- Supports a crank pin beside the fork of an air cylinder that tilts a gripper frame. There is one on each side of the frame, so 80 a year.
- Datum: the outer face of the frame's cheek, 12 mm steel plate with a 30.4 mm hole on the pin's axis.
- The fork's near face is 21 mm out from the datum, its middle 41 mm. Side play in the frame's pivot and the cylinder's mounting can bring it 2 mm nearer. It turns against the frame and mustn't rub.
- The 20 mm pin runs in a bought plain bush, 23 mm outside and 15 mm long, plus a flange 1.5 mm thick and 30 mm across on the fork's side.
- The fork pushes or pulls with up to 3,520 N. The pin should bend as little as the space allows.
- Both bushes must line up across the frame. The part stays on its cheek for good.

The pin's stress depends on how far the fork overhangs its bearing. With the bush in the cheek itself the overhang would be 47 mm, and the 20 mm pin would see 3,520 × 47 / 785 = 210 MPa. A hub that carries the bush outward cuts this to 31 mm and 3,520 × 31 / 785 = 139 MPa.

The hub stands 17 mm off the cheek. With the 1.5 mm flange, 2.5 mm remains to the fork. The frame floats 0.5 mm on its pivot, the cylinder's eye 0.5 mm between its lugs, and the cylinder, 681 mm between its pins with the rod out, can lean 1 mm on their 0.05 mm of play, so the fork can come 2 mm nearer, and 0.5 mm remains at worst. A 19 mm hub would bring the pin down to 130 MPa, but it would leave only 0.5 mm for those 2 mm, and the fork would rub on the flange.

It is turned from S235, which welds to the cheek. A 30 mm spigot fills the 12 mm plate and centres the hub. The 40 mm shoulder gives the weld a seat and leaves 8.5 mm of wall round the bush.

Welding moves the bores, so both 23 mm seats are bored and reamed to H7 in one line afterwards. A bore turned to 23 mm at the start would leave nothing to ream, so the hub is turned with a 22 mm bore, which leaves 0.5 mm a side. The spigot has 0.4 mm of play in its hole, so a bar through both hubs holds them in line while they are welded. The end edges have 0.5 mm chamfers, which also start the bush; those of the bore are cut after reaming.

The model, in CadQuery, shows the hub as it is turned, before welding:

```python
"""Fork spacer. Its shoulder, z = 0, lies on the cheek; it carries the crank pin's bush close to the fork."""

import cadquery as cq

PLATE_T = 12
EDGE = 0.5
SPACER_D = 40
SPACER_L = 17  # the fork can come 2 mm nearer without touching the bush's flange
SPACER_SPIGOT = 30
ROUGH_BORE = 22  # bored and reamed to 23 H7, then chamfered, after welding

result = (
    cq.Workplane("XY")
    .circle(SPACER_D / 2)
    .extrude(SPACER_L)
    .faces("<Z")
    .workplane()
    .circle(SPACER_SPIGOT / 2)
    .extrude(PLATE_T)
    .faces("<Z or >Z")
    .edges()
    .chamfer(EDGE)
    .faces(">Z")
    .workplane()
    .hole(ROUGH_BORE)
)
```
